In a mask aligner the photomask hangs over the wafer in a steel ring, which turns ±5° by hand. This plate carries the ring.

- Datum: the wafer's axis, at the top of three posts with M6 threads at (125, -52), (125, 85) and (-107.2, 90) mm.
- Ring: a 187 mm flange, 7 mm thick, with its underside 9 mm up; below it a 175.8 mm spigot.
- Four keepers, 16 x 2.8 mm with M3 screws, hold the ring down. They sit 99 mm from the axis, 20° either side of the x axis at both ends, 0.05 mm above the flange.
- A levelling plate swings past 0.3 mm below the posts' tops, then bears upward 92 mm from the axis.
- The turning screw's block hangs from M3 screws at (104, -89) and (126, -71), its spring from a 3 mm pin at (70, -89).
- The wafer lift can push up with 800 N.
- The covers' edges lie at x = -151 and y = 112 mm.
- 120 a year.

Wafer and mask come parallel only if the ring's ledge is parallel to the underside, on which the levelling plate bears. Both are therefore milled on one solid plate of aluminium 6061, 296 x 208 x 19 mm.

A 176 mm bore guides the ring's spigot with 0.1 mm of play a side. A 188 mm counterbore, 10 mm deep, leaves a ledge 9 mm thick under the flange. Hard anodising keeps the steel ring from wearing the ledge.

The keepers sit in pockets 2.95 mm deep. That depth sets their 0.05 mm of play over the flange, so the ring turns but can lift no farther, and it keeps them below the plate's top.

The underside is flat wherever the levelling plate swings, since only 0.3 mm is free there. The post screws therefore enter from above, their heads sunk 7 mm. The block's threads and the spring pin's hole are blind holes from below.

CAD program (OpenSCAD, mm):

```openscad
// Mask plate.

$fn = 96;

M6_CLEARANCE = 6.6;
M6_COUNTERBORE = 11;
PRESS = 0.02;
MASK_PLATE_Z = 867;
MASK_PLATE_T = 19;
MASK_POSTS = [for (y = [-52, 85]) [125, y]];
MASK_RING_Z = 876;
KEEPER_Z = 883.05;
KEEPERS = [for (a = [20, 160, 200, 340]) polar(99, a)];
RING_PIN = [20, -80];
SPRING_PIN = [70, -89];
TANGENT_X = 104;
TANGENT_HOLES = [[0, -9], [22, 9]];
HAND_R = 140;
CHUCK_BEARING = -40;
HAND_LOCAL = polar(-HAND_R, CHUCK_BEARING);

t = MASK_PLATE_T;
eps = 0.01;

function polar(r, angle) = [r * cos(angle), r * sin(angle)];

// The two corners of the slanted edge have radius 8, the square ones radius 4.
module outline() {
    hull() {
        offset(r = 8) offset(delta = -8)
            polygon([[-148, -100], [120, -100], [148, -66], [148, 108], [-148, 108]]);
        for (p = [[-144, -96], [144, 104], [-144, 104]])
            translate(p) circle(r = 4);
    }
}

// The plate with a chamfer around its top.
module plate(chamfer = 1) {
    hull() {
        linear_extrude(t - chamfer) outline();
        linear_extrude(t) offset(delta = -chamfer) outline();
    }
}

module disc(d, z0, z1) {
    translate([0, 0, z0]) cylinder(d = d, h = z1 - z0, $fn = 288);
}

// Holes from the top face down.
module drill_top(d, depth, points) {
    for (p = points)
        translate([p[0], p[1], t - depth]) cylinder(d = d, h = depth + eps);
}

// Holes from the bottom face up.
module drill_bottom(d, depth, points) {
    for (p = points)
        translate([p[0], p[1], -eps]) cylinder(d = d, h = depth + eps);
}

module bolt_holes(points, counterbore) {
    drill_top(M6_CLEARANCE, t + eps, points);
    drill_top(M6_COUNTERBORE, counterbore, points);
}

module mask_plate() {
    difference() {
        plate();
        disc(176, -eps, t + eps);
        disc(188, MASK_RING_Z - MASK_PLATE_Z, t + eps);
        drill_top(18, MASK_PLATE_Z + t - KEEPER_Z, KEEPERS);
        drill_top(3, 13, KEEPERS);
        bolt_holes(concat(MASK_POSTS, [HAND_LOCAL]), counterbore = 7);
        drill_bottom(3, 9, [for (h = TANGENT_HOLES) [TANGENT_X, RING_PIN[1]] + h]);
        drill_bottom(3 - PRESS, 6, [SPRING_PIN]);
    }
}

mask_plate();
```
